Forty a year of a housing that holds a rotor's shaft above its planetary gears, on an outdoor flying crane. Heights are from its mounting face.
- Below: a gear ring with a 174 mm flange and a 140.94 mm spigot, 3 mm high. Eight M5 screws on radius 80, the first at 22.5°, come from above; their heads are 8.5 mm across.
- Inside: gears and carrier turn within 128 mm diameter, up to a height of 25.
- Two angular-contact bearings, 60 × 85 × 13, back to back, with undersides at 27 and 52.
- A 70 × 90 × 10 shaft seal above them. Oil mist must stay in.
- A rotating plate passes at a height of 77.
- Load: 3.08 kN upward along the shaft, through the lower bearing's outer ring.
- Low mass matters, since it sits at the end of a long arm.

Gears need width low down and the bearings need a small, stiff seat higher up. I make a drum over the gears and hang the bearing hub from its roof. The drum is 148 mm across, which leaves 1.7 mm to the screw heads, with walls of about 4 mm. The hub is 98 mm across, and the space between the two is hollowed out to save mass.

A 12 mm shoulder separates the bearing seats. Lift presses the lower outer ring up against it, so no retaining ring is in the load path. The 5 mm roof spans 21 mm from hub to wall and bears about 25 MPa in bending at 3.08 kN.

Both seats are bored to 84.96 mm, a light press for the outer rings. The seal's seat opens at the top. The total height of 76 mm passes 1 mm under the rotating plate.

Nearly every surface is round, so it is turned from 7075-T6 bar. Only the eight screw holes are drilled.

The part in CadQuery (millimetres):

```python
"""Bearing housing. A drum over the gears; the bearings sit in a hub that hangs from its roof."""

from math import cos, radians, sin
import cadquery as cq

ARM_Z = 130
BAY = 152  # between the two plates of the engine's cage; the gear ring lies on the upper one
DECK_Z = ARM_Z + BAY / 2
LEAD_IN = 0.5
CLEAR = {3: 3.4, 4: 4.5, 5: 5.5, 6: 6.6, 8: 9}
CAGE_T = 6
CAGE_OVER = DECK_Z + CAGE_T
RING_FLANGE_T = 3
HOUSING_D, HOUSING_BORE, HOUSING_FOOT_D, HOUSING_FOOT_T, HOUSING_SCREWS, HOUSING_SCREW_R = 148, 141, 174, 6, 8, 80
HOUSING_Z, HOUSING_H, HOUSING_ROOF, HOUSING_HUB_D, HOLLOW_D = CAGE_OVER + RING_FLANGE_T, 76, 5, 98, 140
BEARING_W = 13
BORE_FIT = 84.96
SHOULDER_BORE = 78
SEAL_D = 90
SEAL_SEAT = 10.5
SPACER_L = 12
SPINDLE_Z = 232
CARRIER_T = 8
SHOULDER_H = 2
BEARING_ZS = [SPINDLE_Z + CARRIER_T + SHOULDER_H + rise for rise in (0, BEARING_W + SPACER_L)]


def polar(radius, angles):
    return [(radius * cos(radians(a)), radius * sin(radians(a))) for a in angles]


def spaced(count, first=0):
    return [first + k * 360 / count for k in range(count)]


def chamfered(profile):
    """Corners (radius, z) or (radius, z, chamfer) as a plain polygon."""
    points = []
    for k, (r, z, *cut) in enumerate(profile):
        if not cut:
            points.append((r, z))
            continue
        for other in (profile[k - 1], profile[(k + 1) % len(profile)]):
            step = cq.Vector(other[0] - r, other[1] - z).normalized() * cut[0]
            points.append((r + step.x, z + step.y))
    return points


HOUSING_HOLES = polar(HOUSING_SCREW_R, spaced(HOUSING_SCREWS, 22.5))
GEAR_ROOM = BEARING_ZS[0] - HOUSING_Z
SHOULDER_FROM, SHOULDER_TO = GEAR_ROOM + BEARING_W, BEARING_ZS[1] - HOUSING_Z
HOUSING_PROFILE = [
    (HOUSING_BORE / 2, 0, LEAD_IN), (HOUSING_FOOT_D / 2, 0, LEAD_IN), (HOUSING_FOOT_D / 2, HOUSING_FOOT_T, LEAD_IN),
    (HOUSING_D / 2, HOUSING_FOOT_T), (HOUSING_D / 2, HOUSING_H, 1), (SEAL_D / 2, HOUSING_H, 1), (SEAL_D / 2, HOUSING_H - SEAL_SEAT),
    (BORE_FIT / 2, HOUSING_H - SEAL_SEAT, LEAD_IN), (BORE_FIT / 2, SHOULDER_TO), (SHOULDER_BORE / 2, SHOULDER_TO),
    (SHOULDER_BORE / 2, SHOULDER_FROM), (BORE_FIT / 2, SHOULDER_FROM), (BORE_FIT / 2, GEAR_ROOM, LEAD_IN), (HOUSING_BORE / 2, GEAR_ROOM)]

hollow = (
    cq.Workplane("XY")
    .circle(HOLLOW_D / 2)
    .circle(HOUSING_HUB_D / 2)
    .extrude(HOUSING_H - HOUSING_ROOF)
)
screw_holes = cq.Workplane("XY").pushPoints(HOUSING_HOLES).circle(CLEAR[5] / 2).extrude(HOUSING_H)

housing = (
    cq.Workplane("XZ")
    .polyline(chamfered(HOUSING_PROFILE))
    .close()
    .revolve(360, (0, 0, 0), (0, 1, 0))
    .cut(hollow)
    .cut(screw_holes)
)

result = housing
```
